Where a motor's feedback lead enters its encoder cap, the joint has to keep out oil mist and water jets (IP65). Design the seal. Datum: the midpoint between the outlet's two screws, on the cap's flat seat; x points towards the motor's flange.

- Cap: aluminium, with a 4.8 mm hole through a 3.6 mm wall at x = -0.4.
- Outlet: 16 mm wide, from x = -3.7 to 11. Its underside is filled flush with resin and stands 1.2 mm above the seat.
- The outlet rests on two hard heels, from x = -3.7 to 2, which start 3.8 mm either side of the centre line.
- Screws: M2, at 5.8 mm either side, in blind holes.
- Six cores, 0.6 mm each, pass through the hole and must not rub on its metal edge.
- 20,000 a year.

Oil mist calls for NBR, and the shape combines a flat seal with a sleeve, so it is moulded in one piece.

The sheet is 1.5 mm thick. The outlet's heels stop at 1.2, so the squeeze is a fifth however hard the screws are turned. Between the heels the gasket is a stem 7.2 mm wide, 0.2 clear of each; in front of them it widens to the full 16 mm under the outlet. The screws stay outside it, which their blind holes allow.

A bush 3.8 mm long grows from the underside and lines the cap's hole through its whole wall. It is 5 mm round at its root for a 4.8 mm hole, so it holds itself in place during assembly. Its 3.2 mm bore passes the six cores and keeps them off the metal. Bush and bore taper slightly to leave the mould.

The model, in build123d:

```python
"""Encoder gasket."""

import math
from build123d import *

DRAFT = 1
ENCODER_WINDOW_AT = 54.2
OUTLET_W = 16
OUTLET_R = 1.5
OUTLET_SCREW_Y = 5.8
EAR_R = 2.2
GASKET_T = 1.5
BUSH_D, BUSH_L, BUSH_BORE = 5, 3.8, 3.2
ENCODER_OUTLET_AT = 53.8
ENCODER_BACK = -3.7
ENCODER_FRONT = 11
RUBBER_R = 0.5
ON_BASE = (Align.CENTER, Align.CENTER, Align.MIN)


def tan(angle):
    return math.tan(math.radians(angle))


def outline(corners, plane=Plane.XY):
    """A closed outline through corners (u, v) or (u, v, radius)."""
    with BuildSketch(plane) as sketch:
        Polygon(*[c[:2] for c in corners], align=None)
        for u, v, radius in (c for c in corners if len(c) > 2):
            fillet(sketch.vertices().sort_by_distance((u, v, 0))[0], radius)
    return sketch.sketch


def both_sides(side):
    """The corners of an outline, from those on one side of the x axis."""
    return side + [(x, -y, *r) for x, y, *r in reversed(side)]


def gasket(side, window_x):
    """A flat seal that passes between the outlet's heels, with a bush that lines the window and keeps the cores off the metal."""
    with BuildPart() as seal:
        extrude(outline(both_sides(side)), amount=GASKET_T)
        with Locations((window_x, 0, -BUSH_L)):
            Cone(BUSH_D / 2 - BUSH_L * tan(DRAFT / 2), BUSH_D / 2, BUSH_L, align=ON_BASE)
            Cone(BUSH_BORE / 2, BUSH_BORE / 2 + (BUSH_L + GASKET_T) * tan(DRAFT / 2), BUSH_L + GASKET_T, align=ON_BASE, mode=Mode.SUBTRACT)
    return seal.part


stem, side = EAR_R - OUTLET_SCREW_Y, -OUTLET_W / 2

result = gasket([(ENCODER_BACK, stem, RUBBER_R), (EAR_R, stem, EAR_R), (EAR_R, side, RUBBER_R), (ENCODER_FRONT, side, OUTLET_R)], ENCODER_OUTLET_AT - ENCODER_WINDOW_AT)
```
